This is the base of a welded bracket that holds a belt-drive motor on a machine. From the shaft's plane (x = 0), the rear face of the upright plate (y = 0, rearwards positive) and the underside, the plate meets the front edge from x = -162 to 180 mm. Two 10 mm gussets with inner faces at x = ±122 stand on the base back to y = 544, and a lug for the tensioning screw stands at x = 177 to 189, y = 0 to 50. The machine's four M12 bolts, with 24 mm washers, stand at x = ±178, y = 180 and 500; the bracket must slide at least 45 mm along x on them and stay square within 0.2°. The belt pulls 2,000 N along x, 156 mm above the underside and 50 mm in front of y = 0, and about 90 kg rests on the base. Oil mist; 300 a year.

The job is a flat, weldable base that clamps anywhere along the travel. I cut it by laser from 12 mm S235 and paint it with the welded bracket.

- Slots of 62 by 13 mm give an M12 bolt 62 - 12 = 50 mm of travel. Their 1 mm of play over 356 mm allows 0.16°.
- At the inner end of travel a washer reaches x = 141, 9 mm from the gusset. At the outer end it reaches 215, so the base is 440 mm wide there.
- The front is narrower. It reaches x = 196 on the right, 7 mm past the lug, for its weld, and both sides flare out to the full width by y = 150. A small ear runs forward beside the plate's edge.
- A window of 200 by 440 mm takes out 8 kg. It leaves 22 mm of plate inside each gusset for the weld.

The model, in build123d:

```python
"""Foot. y = 0 butts on the face plate; an ear reaches past the plate's right edge."""

from build123d import *

PLATE_LEFT = -162
PLATE_RIGHT = 180
PLATE_R = 20
BRACKET_L = 544  # behind the face plate
FOOT_T, FOOT_RIGHT, FOOT_EAR = 12, 196, 15
FOOT_HALF, FOOT_FLARE = 220, (50, 150)  # it widens behind the face plate
FOOT_WINDOW = (200, 440, 30)  # width, length, corner radius
FOOT_SLOT, FOOT_SLOT_X, FOOT_SLOT_Y = (62, 13), 178, (180, 500)  # on M12 bolts: 50 of travel for the belt, square within 0.2 degrees


def outline(points, plane=Plane.XY):
    """A closed outline; a point's third number rounds that corner."""
    with BuildSketch(plane) as sketch:
        Polygon(*[p[:2] for p in points], align=None)
        for x, y, radius in (p for p in points if len(p) == 3):
            fillet(sketch.vertices().sort_by_distance((x, y, 0))[0], radius)
    return sketch.sketch


with BuildPart() as foot:
    extrude(outline([(PLATE_LEFT, 0), (PLATE_RIGHT + 0.5, 0), (PLATE_RIGHT + 0.5, -FOOT_EAR, 1.5), (FOOT_RIGHT, 1, 3), (FOOT_RIGHT, FOOT_FLARE[0], PLATE_R),
                     (FOOT_HALF, FOOT_FLARE[1], PLATE_R), (FOOT_HALF, BRACKET_L, PLATE_R), (-FOOT_HALF, BRACKET_L, PLATE_R), (-FOOT_HALF, FOOT_FLARE[1], PLATE_R)]), FOOT_T)
    with BuildSketch():
        with Locations((0, BRACKET_L / 2)):
            RectangleRounded(*FOOT_WINDOW)
        with Locations(*[(side * FOOT_SLOT_X, y) for side in (1, -1) for y in FOOT_SLOT_Y]):
            SlotOverall(*FOOT_SLOT)
    extrude(amount=FOOT_T, mode=Mode.SUBTRACT)

result = foot.part
```
